Two of these links, one above and one below an 18 mm high clamp body, close round the right side of a 45 mm pole and hold a bicycle cradle at its height by friction. From the pole's axis, each turns on an 8 mm hinge pin 33 mm behind and takes a 14 mm pin 33.5 mm in front; both pins allow 32.5 mm for body and links together, and with the front pin out the link must swing open by 110 degrees to let the pole pass. A bolt tightened to 8 N m draws the front pin sideways with about 6.7 kN, shared by the two links, and with four links a stand 80,000 are needed a year.

The outline is a curved arm between two eyes, which suits die casting in A380. At 7 mm thick, two links and the body make 32 mm, so the pins keep 0.5 mm of float and nothing binds. The link is symmetrical about its mid-plane, so one casting serves above and below.

The seat has a 22.75 mm radius and touches the pole at its crown first, with play in front and behind. A slide forms it without draft. The 20 mm hinge eye clears the pole by 0.5 mm as the link swings. Both holes are cored small and drilled to 8.2 and 14.2 mm.

The arm is 12.5 mm deep at the crown. Once the seat hugs the pole, 3.3 kN gives about 125 MPa there, against some 160 MPa yield. Until then the crown alone bears and is bent much harder, so the full 8 N m must be proved by test.

The outline's 70 mm round is centred on the pole's axis, which keeps the arm 12.4 mm deep between crown and hinge. Once the seat hugs the pole, the stress there is about 123 MPa, 39 from pull and 84 from bending. With the round 2.5 mm further forward the arm would thin to 10.4 mm at this place, and even a seat that hugs the pole would leave about 190 MPa, 46 from pull and 145 from bending, which is nearly a fifth over yield.

CAD program (CadQuery, mm):

```python
"""Clamp link."""

from math import radians, sqrt, tan
import cadquery as cq

POLE_D = 45
LINK_H = 7
WRAP_D = 70
WRAP_Y = 0  # centred on the pole, so that the arm doesn't thin towards the hinge
CAST_DRAFT = 3
WRAP_BLEND = 60
SEAT_R = POLE_D / 2 + 0.25  # a slack clamp slides on a pole at the top of its tolerance
HINGE_Y = 33
HINGE_EYE = 20
HINGE_HOLE = 8.2
PIN_Y = -33.5
PIN_EYE = 27
PIN_HOLE = 14.2


def blend_ends(y, d):
    """Where the blend touches an eye, and where it touches the wrap."""
    from_wrap = WRAP_D / 2 + WRAP_BLEND
    from_eye = d / 2 + WRAP_BLEND
    rise = y - WRAP_Y
    cy = (from_wrap**2 + rise**2 - from_eye**2) / (2 * rise)
    cx = sqrt(from_wrap**2 - cy**2)
    k_eye = d / 2 / from_eye
    k_wrap = WRAP_D / 2 / from_wrap
    on_eye = (cx * k_eye, y + (cy - rise) * k_eye)
    on_wrap = (cx * k_wrap, WRAP_Y + cy * k_wrap)
    return on_eye, on_wrap


def wrap_plan():
    """Half a disc on the right of the pole, blended into its eyes."""
    hinge_end, hinge_wrap = blend_ends(HINGE_Y, HINGE_EYE)
    pin_end, pin_wrap = blend_ends(PIN_Y, PIN_EYE)
    return (
        cq.Workplane("XY")
        .moveTo(0, HINGE_Y - HINGE_EYE / 2)
        .lineTo(0, PIN_Y + PIN_EYE / 2)
        .threePointArc((-PIN_EYE / 2, PIN_Y), pin_end)
        .tangentArcPoint(pin_wrap, relative=False)
        .threePointArc((WRAP_D / 2, WRAP_Y), hinge_wrap)
        .tangentArcPoint(hinge_end, relative=False)
        .threePointArc((-HINGE_EYE / 2, HINGE_Y), (0, HINGE_Y - HINGE_EYE / 2))
        .close()
    )


def seat_plan():
    """A half round, flaring to the left, where the pole goes in.

    It touches the pole at its crown, and leaves play in front and behind.
    """
    flare = POLE_D * tan(radians(CAST_DRAFT))
    return (
        cq.Workplane("XY", origin=(POLE_D / 2 - SEAT_R, 0, 0))
        .moveTo(0, -SEAT_R)
        .threePointArc((SEAT_R, 0), (0, SEAT_R))
        .lineTo(-POLE_D, SEAT_R + flare)
        .lineTo(-POLE_D, -SEAT_R - flare)
        .close()
    )


def link_casting():
    return (
        wrap_plan()
        .extrude(LINK_H / 2, taper=CAST_DRAFT)
        .mirror("XY", union=True)
        .cut(seat_plan().extrude(LINK_H, both=True))
    )


result = link_casting()
for y, d in ((HINGE_Y, HINGE_HOLE), (PIN_Y, PIN_HOLE)):
    result = result.cut(cq.Workplane("XY", origin=(0, y, 0)).circle(d / 2).extrude(LINK_H, both=True))
```
